A gripper has to be fixed under a robot's tool face. Take the tool face as z = 0 and the gripper's front as 0°. The tool face has a 31.5 mm recess 6.2 mm deep, four M6 threads on a 50 mm circle at 67°, 157°, 247° and 337°, and a 6 mm pin on that circle at 22°, standing 6 mm proud. The gripper's flat lid has four M4 threads at x = ±31.5 and y = ±29 mm, whose screws are driven from above, past a wrist 75 mm across. Gripper and camera weigh about 1.2 kg, and a slipping wrist brake can put 36 N m through the joint. It works indoors at room temperature. Dealers will ask for variants to suit other grippers; the standard one is needed 3,000 times a year.

Variants rule out a mould, so I print it in PETG, flat on its lower side. It is a disc of 82 mm merged with a rounded plate that reaches out to the four M4 screws; the plate also runs on to 52 mm at the rear.

The M6 screws go in first, from below, and their heads must vanish before the gripper is offered up. Head and washer take 7.6 mm, so the counterbores are 9 mm deep. With a 6 mm web above them, that makes the part 15 mm thick.

Plastic creeps under screw heads, which is why the counterbores are 13 mm wide and take a 12 mm washer. At 36 N m two screws share the pull: 36,000 / (2 × 35.4) = 509 N each, or 6 MPa under the washer. The M4 screws pull 36,000 / (2 × 58) = 310 N each, which would be 14 MPa under their bare heads. That is too much, since the screws must hold at least this pull all the time to keep the seam shut, and the plastic would creep away under them. So the M4 counterbores are 9.5 mm wide and take 9 mm washers, which brings the pressure at this pull down to 310 / 47.7 = 6.5 MPa. These screws stand 42.8 mm from the axis, so their washers pass the wrist with 42.8 - 4.5 - 37.5 = 0.8 mm to spare. The M6 screws are tightened to 1 N m and the M4 to 0.4 N m, for about 830 and 500 N; the usual torques for metal would crush the PETG. Freshly tightened, the washers press with 830 / 78.9 and 500 / 47.7, both 10.5 MPa, about a fifth of PETG's yield stress. Creep can take a third of the pull before 36 N m opens a seam; whether it takes more over the years must still be tried on printed parts.

A spigot of 31.2 mm, 4 mm high, centres the part in the recess, and a 6.3 mm hole takes the pin.

The part in FreeCAD (millimetres):

```python
"""Adapter."""

from math import cos, hypot, radians, sin

import FreeCAD as App
import Part
from FreeCAD import Vector

CLEAR = {3: 3.4, 4: 4.5, 6: 6.6}
BOLT_ANGLES = range(45, 360, 90)
TOOL_CIRCLE = 25
TOOL_RECESS = (31.5, 6.2)
TOOL_PIN = (6, 6.2)
GRIPPER_TURN = -22
ADAPTER_T, ADAPTER_R, ADAPTER_EARS, EAR_R, ADAPTER_BACK = 15, 41, (31.5, 29), 7, 52
ADAPTER_BEVEL, EAR_SINK = 1.5, 2
ADAPTER_WEB, WASHER = 6, (6.4, 12, 1.6)  # ISO 7089 M6
EAR_WASHER = (4.3, 9, 0.8)  # ISO 7089 M4
FLIP = App.Rotation(Vector(1, 0, 0), 180)


def polar(r, angle, z=0):
    return Vector(r * cos(radians(angle)), r * sin(radians(angle)), z)


def circle_of(r, angles, z=0):
    return [polar(r, a, z) for a in angles]


def four(x, y, z=0):
    return [Vector(x, y, z), Vector(-x, y, z), Vector(-x, -y, z), Vector(x, -y, z)]


def drilled(d, depth, head=0, head_depth=0):
    """A hole down from z = 0, with a counterbore if one is given."""
    hole = Part.makeCylinder(d / 2, depth, Vector(0, 0, -depth))
    if head:
        hole = hole.fuse(Part.makeCylinder(head / 2, head_depth, Vector(0, 0, -head_depth))).removeSplitter()
    return hole


length = ADAPTER_EARS[0] + EAR_R + ADAPTER_BACK
width = 2 * (ADAPTER_EARS[1] + EAR_R)
plate = Part.makeBox(length, width, ADAPTER_T, Vector(-ADAPTER_BACK, -width / 2, -ADAPTER_T))
plate = plate.makeFillet(EAR_R, [e for e in plate.Edges if abs(e.Length - ADAPTER_T) < 0.01])

# The seam of the disc is turned to the back, inside the plate
disc = Part.makeCylinder(ADAPTER_R, ADAPTER_T, Vector(0, 0, -ADAPTER_T))
disc.rotate(Vector(0, 0, 0), Vector(0, 0, 1), 180)
adapter = plate.fuse(disc).removeSplitter()

corners = [
    e for e in adapter.Edges
    if abs(e.CenterOfMass.z + ADAPTER_T / 2) < 0.01
    and abs(hypot(e.CenterOfMass.x, e.CenterOfMass.y) - ADAPTER_R) < 0.01
]
adapter = adapter.makeFillet(5, corners)
adapter = adapter.makeChamfer(ADAPTER_BEVEL, [e for e in adapter.Edges if e.CenterOfMass.z > -0.01])

pilot = Part.makeCylinder(TOOL_RECESS[0] / 2 - 0.15, 4)
pilot = pilot.makeChamfer(0.8, [e for e in pilot.Edges if e.CenterOfMass.z > 3.99])
adapter = adapter.fuse(pilot).removeSplitter()

holes = []
bolt_hole = drilled(CLEAR[6], ADAPTER_T, WASHER[1] + 1, ADAPTER_T - ADAPTER_WEB)
for p in circle_of(TOOL_CIRCLE, [a - GRIPPER_TURN for a in BOLT_ANGLES], -ADAPTER_T):
    holes.append(bolt_hole.transformed(App.Placement(p, FLIP).toMatrix()))
ear_hole = drilled(CLEAR[4], ADAPTER_T, EAR_WASHER[1] + 0.5, EAR_SINK)
for p in four(*ADAPTER_EARS):
    holes.append(ear_hole.translated(p))
holes.append(drilled(TOOL_PIN[0] + 0.3, 7).translated(polar(TOOL_CIRCLE, -GRIPPER_TURN)))

result = adapter.cut(holes)
Part.show(result)
```
